- Sits between the nut on a turning spindle and the fixed bush the spindle runs in. It passes on the pull of the glass and of the frame that holds it.
- Datum: the bush's end face, a PTFE-lined flange that bears from 46 to 58 mm diameter.
- Spindle: 45 mm journal that ends in a shoulder 1.5 mm inside the datum, then 36 mm with an M36 x 2 thread.
- Nut: 64 mm across. It alone sets 0.2 mm of end play between washer and bush.
- Pull: up to 7 kN, at a few turns a minute by hand.
- Not greased; the lining must last.
- 150 a year.

What the lining asks for is a hard, smooth face, and a nut with spanner holes and a thread is a poor place to grind one. A separate washer is easy: turned from heat-treated 42CrMo4, with the one face that runs on the bush ground. Blackening protects it without building up a layer on that face.

The bore is 36.2 mm, so the washer passes over the thread but not over the 45 mm journal. With the play set it stands 1.7 mm clear of the shoulder. It doesn't bottom there, so the nut alone decides the play.

At 72 mm it covers the whole flange, which sees 7,000 N / 980 mm2 = 7 MPa on average. The nut presses right behind the flange, so the washer is squeezed rather than bent, and 6 mm of thickness is plenty.

The part in OpenSCAD (millimetres):

```openscad
// Thrust washer.

$fn = 180;

thrust_d = 72;
thrust_bore = 36.2;
thrust_t = 6;

// A plain diameter with both ends broken; a negative edge for a bore.
function chamfered(d, length, edge = 0.5) = [
    [d / 2 - edge, 0],
    [d / 2, abs(edge)],
    [d / 2, length - abs(edge)],
    [d / 2 - edge, length]
];

module turned(outside, inside) {
    rotate_extrude()
        polygon(concat(
            outside,
            [for (i = [len(inside) - 1 : -1 : 0]) inside[i]]
        ));
}

turned(chamfered(thrust_d, thrust_t), chamfered(thrust_bore, thrust_t, -0.5));
```
